Two rotors of a beginner's quadcopter turn anticlockwise, seen from above. Design their propeller. Heights are above the floor, in mm.

- Lift: 0.42 N at 5,600 rpm, for about 5 mN·m.
- Driven by a gear whose teeth end at height 34.1. Its hub is 4.4 across and ends at 44, with two flats 3.3 apart from 38.5 up.
- One 1.4 mm screw on the axis holds it down.
- A push-on cap hides the screw: 9.2 across, socket 1.6 deep, three ribs on a 6.7 circle. A fingernail must get under it.
- Blades stay inside a radius of 68 and, beyond a radius of 55, above height 41, where they pass over the body.
- It will hit furniture and fingers; it should survive and not cut.
- 200,000 a year, changed by the customer.

In hover the air goes down through a 135 mm disc at about 3.5 m/s. At a radius of 50 mm the blade moves at 29 m/s, so the air meets it at 7°. A pitch of 13.6° there leaves about 7° of incidence. The pitch runs from 16° at 23 mm to 12° at the tip, and the width from 17.4 mm to about 11 mm.

Polypropylene bends on a chair leg and comes back. The blades thin from about 2 to 1 mm, their edges are 0.6 mm thick and the tips are rounded, which is kinder to fingers. It is injection moulded in one piece.

The stem reaches down to 34.3 and takes in 9.7 mm of the gear's hub, so the propeller runs true. Flats in the socket carry the torque, and the screw clamps through a 1.3 mm floor.

On top a 6.8 mm spigot with a ring only 0.03 mm proud holds the cap. Two notches, square to the blades, let a nail in.

The other two rotors turn clockwise, and their propeller, the mirror image of this one, fits the same hub. Without a mark nothing would tell the customer which is which, and a wrong one blows upward and tips the aircraft over at take-off. So each blade has a raised B on top, 3 mm high and 0.2 mm proud, at a radius of 15 mm. The arms' designer is asked for a B of the same size on top of the two arms that take this propeller, 20 mm from the hinge, where it stays clear of the body when the arm folds, and for an A on the other two. The clockwise propeller's designer is asked for an A in place of the mirrored B.

The part in CadQuery (millimetres):

```python
"""Propeller CCW."""

import math
import cadquery as cq

DRAFT = 1.0
RIB_DRAFT = 0.5
GAP = 0.1
GEAR_HUB = 4.4
GEAR_FLATS = 3.3
FLATS_Z = 38.5
HUB_TOP = 44
PROP_R, BLADE_Z, BLADE_LAND, BLADE_CAMBER, TIP_R = 67.5, 44, 0.6, 0.04, 3.8
BLADE = [(2, 8, 22, 2), (8, 11.2, 20.5, 1.9), (15, 15.2, 18, 1.7), (23, 17.4, 16, 1.5), (33, 16.6, 15, 1.35), (45, 14.6, 14, 1.2), (57, 12.6, 13, 1.1), (68, 10.8, 12, 1)]
STEM, STEM_Z, PROP_HEAD, PROP_HEAD_Z, PROP_TOP = 6.6, 34.3, 9.4, 42, 46.3
SPIGOT = 6.8
SPIGOT_TOP = 47.8
BEAD = 0.03
BEAD_Z = 47.2
PROP_SEAT_Z = 45.3
NAIL_HALF, NAIL_DEPTH = 1.3, 0.7  # notches under the cap
LETTER_R, LETTER_HIGH, LETTER_PROUD = 15, 3, 0.2  # a B on each blade; an A is asked for on the clockwise propeller


def slope(angle):
    return math.tan(math.radians(angle))


def rect(x0, x1, y0, y1):
    (x0, x1), (y0, y1) = sorted((x0, x1)), sorted((y0, y1))
    return [(x0, y0), (x1, y0), (x1, y1), (x0, y1)]


def inset(points, by):
    """An anticlockwise outline with its edges moved in."""
    lines = []
    for (ax, ay), (bx, b_y) in zip([points[-1], *points], points):
        length = math.hypot(bx - ax, b_y - ay)
        nx, ny = (ay - b_y) / length, (bx - ax) / length
        lines.append((nx, ny, nx * ax + ny * ay + by))
    return [((c * e - b * f) / (a * e - b * d), (a * f - c * d) / (a * e - b * d)) for (a, b, c), (d, e, f) in zip(lines, [*lines[1:], lines[0]])]


def prism(points, z0, z1, draft=DRAFT):
    """The outline at z0, drawn to z1 and narrowing by the draft."""
    low = [cq.Vector(x, y, z0) for x, y in points]
    high = [cq.Vector(x, y, z1) for x, y in inset(points, abs(z1 - z0) * slope(draft))]
    sides = [[low[k - 1], low[k], high[k], high[k - 1]] for k in range(len(low))]
    faces = [cq.Face.makeFromWires(cq.Wire.makePolygon(ring, close=True)) for ring in (low[::-1], *sides, high)]
    return cq.Workplane(obj=cq.Solid.makeSolid(cq.Shell.makeShell(faces)))


def pin(z0, z1, d, draft=RIB_DRAFT):
    """A round core pin on the axis, d across at z0 and narrowing towards z1."""
    base, way, length = cq.Vector(0, 0, z0), cq.Vector(0, 0, z1 - z0), abs(z1 - z0)
    if draft:
        solid = cq.Solid.makeCone(d / 2, d / 2 - length * slope(draft), length, base, way)
    else:
        solid = cq.Solid.makeCylinder(d / 2, length, base, way)
    return cq.Workplane(obj=solid)


def mouth(z, way, d, size=0.3):
    """The lead-in of a hole that opens at z towards way (1 up, -1 down)."""
    return pin(z + 0.1 * way, z - (size + 0.1) * way, d + 2 * size + 0.2, 45)


def half_turn(part):
    return part.rotate((0, 0, 0), (0, 0, 1), 180)


def blade_section(r, width, pitch, thick):
    """A blade's outline at radius r, for a rotor that turns anticlockwise."""
    rise = width / 2 * slope(pitch)
    trailing, middle, leading = BLADE_Z - rise, BLADE_Z + BLADE_CAMBER * width, BLADE_Z + rise
    land = BLADE_LAND / 2
    return (
        cq.Workplane("YZ", origin=(r, 0, 0))
        .moveTo(-width / 2, trailing + land)
        .threePointArc((0, middle + thick / 2), (width / 2, leading + land))
        .lineTo(width / 2, leading - land)
        .threePointArc((0, middle - thick / 2), (-width / 2, trailing - land))
        .close()
        .val()
    )


def letter_b(blade):
    """A raised B on top of a blade, upright with the hub to its left."""
    x, half, low, high = LETTER_R, LETTER_HIGH / 2, BLADE_Z + 0.5, SPIGOT_TOP
    outline = [(x - 1, -half), (x + 0.6, -half), (x + 1, 0.4 - half), (x + 1, -0.3), (x + 0.7, 0), (x + 1, 0.3), (x + 1, half - 0.4), (x + 0.6, half), (x - 1, half)]
    letter = prism(outline, low, high).intersect(blade.translate((0, 0, LETTER_PROUD)))
    for s in (1, -1):
        letter = letter.cut(prism(rect(x - 0.5, x + 0.5, s * 0.25, s * (half - 0.5)), low, high, -DRAFT))
    return letter


def make_blade():
    tip = BLADE[-1][1] / 2 + 0.15
    plan = (
        cq.Workplane("XY", origin=(0, 0, STEM_Z))
        .polyline([(PROP_R, tip), (0, 13), (0, -13), (PROP_R, -tip)])
        .close()
        .extrude(20)
        .edges("|Z and >X")
        .fillet(TIP_R)
    )
    blade = cq.Workplane(obj=cq.Solid.makeLoft([blade_section(*row) for row in BLADE])).intersect(plan)
    return blade.union(letter_b(blade))


def make_propeller_ccw():
    prop = (
        cq.Workplane("XZ")
        .polyline([(0, STEM_Z), (STEM / 2 - 0.05, STEM_Z), (STEM / 2 + 0.07, PROP_HEAD_Z - 1.3), (PROP_HEAD / 2 - 0.05, PROP_HEAD_Z), (PROP_HEAD / 2, BLADE_Z), (PROP_HEAD / 2 - 0.05, PROP_TOP),
                   (SPIGOT / 2, PROP_TOP), (SPIGOT / 2, BEAD_Z), (SPIGOT / 2 + BEAD, BEAD_Z + 0.2), (SPIGOT / 2 - 0.1, SPIGOT_TOP), (0, SPIGOT_TOP)])
        .close()
        .revolve(360, (0, 0), (0, 1))
    )
    blade = make_blade()
    prop = prop.union(blade).union(half_turn(blade))

    # The flats key the propeller, so its screw carries no torque.
    socket = pin(STEM_Z, HUB_TOP, GEAR_HUB + 0.2)
    for s in (1, -1):
        socket = socket.cut(prism(rect(-5, 5, s * (GEAR_FLATS + 0.15) / 2, s * 5), FLATS_Z + 0.3, HUB_TOP + 1, -RIB_DRAFT))
    prop = (
        prop.cut(socket)
        .cut(mouth(STEM_Z, -1, GEAR_HUB + 0.2, 0.2))
        .cut(pin(HUB_TOP, PROP_SEAT_Z, 1.6, 0))
        .cut(pin(SPIGOT_TOP, PROP_SEAT_Z, SPIGOT - 2.2, DRAFT))
    )

    notch = prism(rect(-NAIL_HALF, NAIL_HALF, SPIGOT / 2 + GAP, PROP_HEAD), PROP_TOP - NAIL_DEPTH, PROP_TOP, -3)
    return prop.cut(notch).cut(half_turn(notch))


result = make_propeller_ccw()
```
